This part is the frame of a plug-in mains supply. Millimetres: x from the centreline, y back from the face, z up from the underside.
- Bay: 83 wide, 40.6 high. Its keyway takes a tongue 1 thick, 18 high, at x 39, z 18, to y 274.
- Board: underside z 5; M3 screws at (-31.5, 10), (31.5, 36), (-32.5, 37), (32.5, 111), (-31.5, 159), (31.5, 209), (18, 246). Its edge, 30 wide and 1.6 thick at x 20, leaves at the rear, reaches y 270 and is lifted 2.7 on entry.
- Fan: 40 x 40 x 28, rear left, holes on a 32 square.
- Panel and handle lie on faces at x ±40.25. M3 at y, z: panel left (9, 18), (9, 30), right (32, 9.5), (62, 9.5); handle, both sides, (11.5, 8.5), (21.5, 8.5). The handle's arms lie beside the floor, from x ±37.1 outward, up to z 1.8, back to y 26.
- Latch leaf: inside the panel's right flange, y 2.5 to 69, z 13.5 to 36; its front end swings inward 4.5.
- Cover, 0.8 thick, outside at x ±40.25, from y 17.3 back. Its skirts end at z 27, on the right at z 36.5 as far as y 76. M3 at z 32.5: left y 54, 188; right y 100, 245; rear x 7.
- M4 earth point: (24, 12).
- Handle pull: 200 N.
- 100,000 a year.

One folded tray can carry all these neighbours, so I make it from 1.0 galvanised DX51D in a progressive die. The volume pays for the tool, and the zinc keeps the earth contacts sound.

The cover's skirt needs 0.8 inside x 40.25, so the main walls stand at 39.45. At the front they step out to 40.25 as cheeks for panel and handle; on the left a 20 degree joggle does this without a seam. A rib embossed 1.8 outward on each wall brings the guide width to 82.5.

The fan takes the full height, so the floor stops short of it. The rear wall carries its guard, hexagons 5 across with webs of 1. The board's slot is 31 x 5.6, tall enough for the 2.7 lift. The right wall simply runs on to form the keyed tongue, with its corners cut back by 3.

Thirteen drawn collars give each M3 thread 2.1 of length, which plain 1.0 sheet would not.

CAD program (FreeCAD, mm):

```python
"""Base."""

import FreeCAD as App
import Part
from FreeCAD import Vector
from math import copysign, cos, hypot, pi, radians, sin, tan

WIDTH, HEIGHT, LENGTH = 82.5, 40, 260  # it slides in a bay of 83 x 40.6
SHEET = 1
BASE_R = 1
COVER_T = 0.8
HALF = WIDTH / 2
CASE_X = HALF - SHEET  # outside of the cover, inside of the panel's flanges
WALL_X = CASE_X - COVER_T  # outside of the base's walls
FLOOR_X, FLOOR_Y, CORNER = 36.8, SHEET, 1.5  # the panel's foot bears on the floor's edge
SKIRT_Y = 76
FAN, FAN_DEPTH, FAN_HOLES = 40, 28, 32  # fan 40 x 40 x 28, four holes on a 32 square
FAN_X, FAN_Y, FAN_Z = FAN / 2 - CASE_X, LENGTH - SHEET - FAN_DEPTH, HEIGHT / 2
NOTCH_X, NOTCH_Y = 0, FAN_Y - 0.3  # the cover is cut away for the fan; so is the floor
WALL_Z, REAR_X, REAR_FOOT_X, REAR_Z, REAR_RELIEF = 38, 38.2, 1.5, 38.3, 3
REAR_SCREW = (7, 32.5)
WALL_Y, LOW_WALL_Z = 26.5, (26.5, 13)  # the handle's arms end before the walls' bends
LEFT_WALL_Y, JOGGLE = 30.2, 20  # a joggle takes the left wall out to its cheek, with no seam
WALLS = [(-WALL_X, LEFT_WALL_Y, NOTCH_Y, WALL_Z), (CASE_X, WALL_Y, SKIRT_Y - 1.2, LOW_WALL_Z[1]),  # x, from y, to y, height
         (WALL_X, SKIRT_Y, LENGTH - REAR_RELIEF, WALL_Z)]
RIBS, RIB_Z, RIB_W, RIB_H = {-1: (38, 224), 1: (89, 251)}, 15, 4, HALF - WALL_X  # guide ribs at the full width: from y, to y
CHEEK_Y, CHEEK_Z = 2.5, 2.2  # the front walls run on as cheeks, which take panel and handle
CHEEKS = [(-1, 15.5, 36), (1, WALL_Y, LOW_WALL_Z[1])]  # side, to y, height
GUARD_Z, GUARD_PITCH, GUARD_HEX, FAN_SCREW_D = 0.3, 6, 5, 4.2  # fan guard
GUARD_D = 37
KEY_Z, KEY_W, KEY_L, KEY_NOSE = 18, 18, 14, 3  # the key finds its slot in the bay 4 before the card edge arrives
CARD_X = 20
CARD_SLOT = (31, 5.6)
CARD_SLOT_Z = 6.7
PANEL_SCREWS = [(-1, 9, 18), (-1, 9, 30), (1, 32, 9.5), (1, 62, 9.5)]  # side, y, z
HANDLE_SCREWS = [(side, y, 8.5) for side in (-1, 1) for y in (11.5, 21.5)]
SKIRT_SCREWS = [(-1, 54, 32.5), (-1, 188, 32.5), (1, 100, 32.5), (1, 245, 32.5)]
COLLAR_H = 1.1
M3 = 3
STANDOFFS, STANDOFF_D = [(-31.5, 10), (31.5, 36), (-32.5, 37), (32.5, 111), (-31.5, 159), (31.5, 209), (18, 246)], 4.2
EARTH, STUD_D = (24, 12), 4


def folded(origin, along, u0, u1, height):
    """Section of a sheet that lies on the floor from u0 and turns up at u1."""
    side, r = copysign(1, u1 - u0), BASE_R + SHEET
    k = cos(radians(45))

    def at(u, z):
        return origin + along * u + Vector(0, 0, z)

    outer = [at(u1 - side * r, 0), at(u1 - side * r * (1 - k), r * (1 - k)), at(u1, r)]
    inner = [at(u1 - side * SHEET, r), at(u1 - side * (r - BASE_R * k), r - BASE_R * k), at(u1 - side * r, SHEET)]
    top = [at(u1, height), at(u1 - side * SHEET, height)]
    start = [at(u0, SHEET), at(u0, 0)]
    edges = [
        Part.LineSegment(start[1], outer[0]),
        Part.Arc(*outer),
        Part.LineSegment(outer[2], top[0]),
        Part.LineSegment(top[0], top[1]),
        Part.LineSegment(top[1], inner[0]),
        Part.Arc(*inner),
        Part.LineSegment(inner[2], start[0]),
        Part.LineSegment(start[0], start[1]),
    ]
    return Part.Face(Part.Wire([edge.toShape() for edge in edges]))


def block(x0, x1, y0, y1, z0, z1):
    """A box from its faces."""
    return Part.makeBox(x1 - x0, y1 - y0, z1 - z0, Vector(x0, y0, z0))


def prism(points, depth):
    """A polygon from its corners, extruded along a vector."""
    return Part.Face(Part.makePolygon([*points, points[0]])).extrude(depth)


def on_side(side, x, y, z):
    """A place on a side wall, and the direction inward."""
    return Vector(side * x, y, z), Vector(-side, 0, 0)


def on_rear(y, x, z):
    return Vector(x, y, z), Vector(0, -1, 0)


def flat_polygon(x, z, n, flats):
    """Corners of a regular polygon on the rear wall, with flats to the left and right."""
    r = flats / 2 / cos(pi / n)
    angles = [(2 * i + 1) * pi / n for i in range(n)]
    return [Vector(FAN_X + x + r * cos(a), LENGTH, FAN_Z + z + r * sin(a)) for a in angles]


def guard_holes():
    """Hexagons, cut short at the fan's bore."""
    cells = [((i + j / 2) * GUARD_PITCH, j * GUARD_PITCH * sin(radians(60))) for i in range(-6, 7) for j in range(-3, 4)]
    depth = Vector(0, -SHEET, 0)
    bore = prism(flat_polygon(0, 0, 12, GUARD_D), depth)
    return [
        prism(flat_polygon(x, z, 6, GUARD_HEX), depth).common(bore)
        for x, z in cells
        if hypot(x, z) < GUARD_D / 2
    ]


def key_outline():
    """In y and z."""
    tip, w = LENGTH + KEY_L, KEY_W / 2
    edge = [(LENGTH, w), (tip - KEY_NOSE, w), (tip, w - KEY_NOSE)]
    return [(y, KEY_Z - w) for y, w in edge] + [(y, KEY_Z + w) for y, w in reversed(edge)]


def cheek_joggle():
    """The left wall, where it steps out to its cheek."""
    x0, x1 = -CASE_X, -WALL_X
    y0, y1 = WALL_Y, WALL_Y + COVER_T / tan(radians(JOGGLE))
    d = SHEET / 2 * tan(radians(JOGGLE / 2))
    outside = [(x0, y0 + d), (x1, y1 + d)]
    inside = [(x1 + SHEET, y1 - d), (x0 + SHEET, y0 - d)]
    outline = [(x0, CHEEK_Y), *outside, (x1, LEFT_WALL_Y), (x1 + SHEET, LEFT_WALL_Y), *inside, (x0 + SHEET, CHEEK_Y)]
    joggle = prism([Vector(x, y, CHEEK_Z) for x, y in outline], Vector(0, 0, LOW_WALL_Z[0] - CHEEK_Z))
    z = (CHEEK_Z + LOW_WALL_Z[0]) / 2
    for (x, y), r in zip(outside + inside, (BASE_R + SHEET, BASE_R, BASE_R + SHEET, BASE_R)):
        middle = Vector(x, y, z)
        corner = min(joggle.Edges, key=lambda edge: edge.CenterOfMass.distanceToPoint(middle))
        joggle = joggle.makeFillet(r, [corner])
    return joggle


foot = LENGTH - REAR_RELIEF

floor = [
    (-FLOOR_X, FLOOR_Y + CORNER),
    (-FLOOR_X + CORNER, FLOOR_Y),  # clear of the roots of the handle's arms
    (FLOOR_X - CORNER, FLOOR_Y),
    (FLOOR_X, FLOOR_Y + CORNER),
    (FLOOR_X, foot),
    (NOTCH_X, foot),
    (NOTCH_X, NOTCH_Y),
    (-FLOOR_X, NOTCH_Y),
]
base = prism([Vector(x, y, 0) for x, y in floor], Vector(0, 0, SHEET))

for x, y0, y1, height in WALLS:
    section = folded(Vector(0, y0, 0), Vector(1, 0, 0), copysign(FLOOR_X, x), x, height)
    base = base.fuse(section.extrude(Vector(0, y1 - y0, 0)))

for side, y, height in CHEEKS:
    x0, x1 = sorted((side * CASE_X, side * (CASE_X - SHEET)))
    base = base.fuse(block(x0, x1, CHEEK_Y, y, CHEEK_Z, height))
base = base.fuse(cheek_joggle())

for side, (y0, y1) in RIBS.items():
    w = RIB_W / 2 + RIB_H
    rib = block(WALL_X - SHEET, HALF, y0 - RIB_H, y1 + RIB_H, RIB_Z - w, RIB_Z + w)  # rooted in the wall
    rib = rib.makeFillet(CORNER + RIB_H, [edge for edge in rib.Edges if edge.BoundBox.XLength > SHEET])
    crest = max(rib.Faces, key=lambda face: face.CenterOfMass.x)
    rib = rib.makeChamfer(RIB_H, crest.Edges)
    if side < 0:
        rib = rib.mirror(Vector(0, 0, 0), Vector(1, 0, 0))
    hollow = rib.translated(Vector(-side * SHEET, 0, 0))
    base = base.fuse(rib).cut(hollow)

# the right wall runs on to the key
key = prism([Vector(WALL_X - SHEET, y, z) for y, z in key_outline()], Vector(SHEET, 0, 0))
base = base.fuse(block(WALL_X - SHEET, WALL_X, foot, LENGTH, REAR_RELIEF, WALL_Z)).fuse(key)

# rear wall
section = folded(Vector(REAR_FOOT_X, 0, 0), Vector(0, 1, 0), foot, LENGTH, REAR_RELIEF)
base = base.fuse(section.extrude(Vector(FLOOR_X - REAR_FOOT_X, 0, 0)))
slot_x, slot_z = CARD_SLOT[0] / 2, CARD_SLOT[1] / 2
card_slot = block(CARD_X - slot_x, CARD_X + slot_x, LENGTH - SHEET, LENGTH, CARD_SLOT_Z - slot_z, CARD_SLOT_Z + slot_z)
fan_holes = [
    Part.makeCylinder(FAN_SCREW_D / 2, SHEET, *on_rear(LENGTH, FAN_X + x, FAN_Z + z))
    for x in (-FAN_HOLES / 2, FAN_HOLES / 2)
    for z in (-FAN_HOLES / 2, FAN_HOLES / 2)
]
rear = block(-CASE_X, REAR_X, LENGTH - SHEET, LENGTH, REAR_RELIEF, REAR_Z)
rear = rear.fuse(block(-CASE_X, NOTCH_X, LENGTH - SHEET, LENGTH, GUARD_Z, HEIGHT - GUARD_Z))
for hole in [card_slot, *guard_holes(), *fan_holes]:
    rear = rear.cut(hole)
base = base.fuse(rear)

screws = [on_side(s, CASE_X, y, z) for s, y, z in PANEL_SCREWS + HANDLE_SCREWS]
screws += [on_side(s, WALL_X, y, z) for s, y, z in SKIRT_SCREWS]
screws.append(on_rear(LENGTH, *REAR_SCREW))
for place, inward in screws:
    collar = Part.makeCylinder((M3 + SHEET) / 2, SHEET + COLLAR_H, place, inward)  # tapped collars, as high as the sheet gives
    thread = Part.makeCylinder(M3 / 2, SHEET + COLLAR_H, place, inward)
    base = base.fuse(collar).cut(thread)

for x, y in STANDOFFS:
    base = base.cut(Part.makeCylinder(STANDOFF_D / 2, SHEET, Vector(x, y, 0)))
base = base.cut(Part.makeCylinder(STUD_D / 2, SHEET, Vector(*EARTH, 0)))

result = base.removeSplitter()
Part.show(result)
```
